For a humanoid's thigh, design the front half of the shell round the knee motor. The same piece must fit both legs. The origin is on the knee axis, x across, y back, z up.

- The knee motor lies along x. Its flange is 106 mm in diameter, and an 87 mm ring comes out at the side, to x = 37.
- The knee's cheeks turn outside x = ±38. The rest of the shank stays beyond a radius of 59 mm.
- A 4.6 mm lead to the shank comes out at the motor's other end, away from the ring. Below the axis it runs 34 mm from the middle, just inside the cheek, and needs room there to move as the knee bends.
- A second motor, 80 mm in diameter, stands upright above z = 76 on an axis at y = -14. Cover at least its lowest 15 mm.
- The frame between them has a face at y = -34 with M3 threads at x = ±9, z = 60.
- A back half completes the shell.
- It takes knocks in falls, in dry halls.
- 600 a year.

Two motors whose axes are 14 mm apart in depth set the shape: a barrel of 56.5 mm radius at the knee that flows into a round sleeve above. It is injection moulded in PC-ABS with a 2.4 mm wall and left in the colour of the plastic.

A flat seam at y = 0 would leave the upper sleeve wider in front of the seam than at it, and the tool couldn't release it. So the seam runs at y = 0 past the knee and steps forward to y = -14 by z = 68. The shell is widest along this line everywhere.

The barrel clears the motor's flange by about 1 mm and the shank by 2.5. Both sides have an 88.6 mm window, so one piece fits either leg. Below the axis the sides are cut away, leaving a band about 61 mm wide under the knee.

Two bosses reach in to the frame, with the M3 heads in 6.6 mm wells.

The part in CadQuery (millimetres):

```python
"""Thigh front cover."""

import math
import cadquery as cq

KNEE_BACK = 14
CLEAR = 3.4  # M3, ISO 273
BOSS_D = 9.6
WELL_D = 6.6
WALL, SEAM, DRAFT = 2.4, 0.2, 0.012  # covers; draft in mm a mm
KNEE_RING_D = 87  # bearing ring
KNEE_HALF = 38
KNEE_R = 56.5
THIGH_NECK, THIGH_SCREWS = -34, [(x, 60) for x in (-9, 9)]
THIGH_ROWS = [(0, 37.5, -KNEE_R, KNEE_R, 5, 0), (12, 37.5, -KNEE_R, 55.5, 7, 0), (26, 37.5, -56.5, 51, 11, 0), (40, 38, -56.5, 43, 16, 0),
              (54, 40.5, -57, 35, 27, -7), (68, 43, -57.5, 30, 40, -KNEE_BACK), (96, 43, -57.5, 29.5, 42, -KNEE_BACK)]
KNEE_WINDOW = KNEE_RING_D + 1.6
THIGH_SEAM = [(0, -200), (0, 40), (-KNEE_BACK, 68), (-KNEE_BACK, 200)]
FAR = 500


def outline(plane, corners):
    """A polygon of (u, v) or (u, v, corner radius)."""
    points, path = [cq.Vector(*c[:2]) for c in corners], plane
    for k, corner in enumerate(corners):
        p, r = points[k], corner[2] if len(corner) > 2 else 0
        a, b = (points[k - 1] - p).normalized(), (points[(k + 1) % len(points)] - p).normalized()
        half = math.acos(max(-1, min(1, a.dot(b)))) / 2
        start = p + a * (r / math.tan(half)) if r else p
        path = path.lineTo(start.x, start.y) if k else path.moveTo(start.x, start.y)
        if r:
            middle = p + (a + b).normalized() * (r / math.sin(half) - r)
            end = p + b * (r / math.tan(half))
            path = path.threePointArc((middle.x, middle.y), (end.x, end.y))
    return path.close()


def eased(rows, count):
    """Rows at even steps, on curves that pass through the given ones and never overshoot them."""
    steps = [math.hypot(b[0] - a[0], max(abs(v - u) for u, v in zip(a[1:4], b[1:4]))) for a, b in zip(rows, rows[1:])]
    rates = [[(v - u) / h for u, v in zip(a, b)] for a, b, h in zip(rows, rows[1:], steps)]
    slopes = [rates[0], *([2 * p * q / (p + q) if p * q > 0 else 0 for p, q in zip(a, b)] for a, b in zip(rates, rates[1:])), rates[-1]]
    run, out = [0], []
    for h in steps:
        run.append(run[-1] + h)
    for s in (i * run[-1] / count for i in range(count)):
        k = sum(start <= s for start in run) - 1
        t, h = (s - run[k]) / steps[k], steps[k]
        out.append([(1 + 2 * t) * (1 - t) ** 2 * a + t * (1 - t) ** 2 * h * p + t * t * (3 - 2 * t) * b + t * t * (t - 1) * h * q
                    for a, b, p, q in zip(rows[k], rows[k + 1], slopes[k], slopes[k + 1])])
    return [*out, rows[-1]]


def waisted(half, front, back, r, seam):
    """A rounded rectangle that is widest at the seam of its two moulded halves."""
    right = [(half - DRAFT * (seam - front), front, r), (half, seam), (half - DRAFT * (back - seam), back, r)]
    return right + [(-x, *rest) for x, *rest in right[::-1]]


def thigh_body(inset=0):
    sections = [outline(cq.Workplane("XY", origin=(0, 0, z)), waisted(w - inset, f + inset, b - inset, r - inset, seam)).val()
                for z, w, f, b, r, seam in eased(THIGH_ROWS, 14)]
    _, w, _, rim, r, _ = (v - inset for v in THIGH_ROWS[0])
    knee = outline(
        cq.Workplane("XY"), [(-w, 0), (DRAFT * rim - w, -rim, r), (w - DRAFT * rim, -rim, r), (w, 0)]
    ).revolve(180, (0, 0, 0), (1, 0, 0))
    return cq.Workplane(obj=cq.Solid.makeLoft(sections)).union(knee)


def cone(d, a, b):
    """The profile of a boss or core pin that grows with the draft from a to b."""
    return [(0, a), (d / 2, a), (d / 2 + DRAFT * abs(b - a), b), (0, b)]


def turned(profile):
    """Revolves (radius, height) about the y axis."""
    return cq.Workplane("XY").polyline(profile).close().revolve(360, (0, 0, 0), (0, 1, 0))


def prism(points, half):
    """Extrudes a polygon of (y, z) to both sides."""
    return cq.Workplane("YZ").polyline(points).close().extrude(half, both=True)


def knee_windows():
    """Both sides of the knee are open for the motor, and below and behind it for the cheeks and the shank's lead to swing."""
    edge = [(-70, -7), (0, -6), (0, 38), (70, 39), (70, -70), (-70, -70)]
    middle = outline(cq.Workplane("XY"), waisted(KNEE_HALF - 7.5, -80, 80, 0, 0)).extrude(FAR, both=True)
    window = cq.Workplane("YZ").circle(KNEE_WINDOW / 2).extrude(FAR, both=True)
    return prism(edge, 50).cut(middle).union(window)


outer, room, clip = thigh_body(), thigh_body(WALL), thigh_body(1)
top = THIGH_ROWS[-1][0] - 0.1
seam = [(y - SEAM / 2, z) for y, z in THIGH_SEAM]

result = (
    outer.cut(room)
    .cut(prism([*seam, (FAR, seam[-1][1]), (FAR, seam[0][1])], FAR))
    .cut(knee_windows())
    .cut(prism([(-KNEE_BACK, top), (FAR, top - DRAFT * FAR), (0, FAR), (-FAR, top - DRAFT * FAR)], FAR))
)

# For screws along y whose heads sit deep in a boss.
head = THIGH_NECK - 3.5
post = turned(cone(BOSS_D, THIGH_NECK, -FAR))
well = turned([(0, THIGH_NECK), (CLEAR / 2, THIGH_NECK), (CLEAR / 2 + 0.1, head), *cone(WELL_D, head, -FAR)[1:]])
for x, z in THIGH_SCREWS:
    result = result.union(post.translate((x, 0, z)).intersect(clip)).cut(well.translate((x, 0, z)))
```
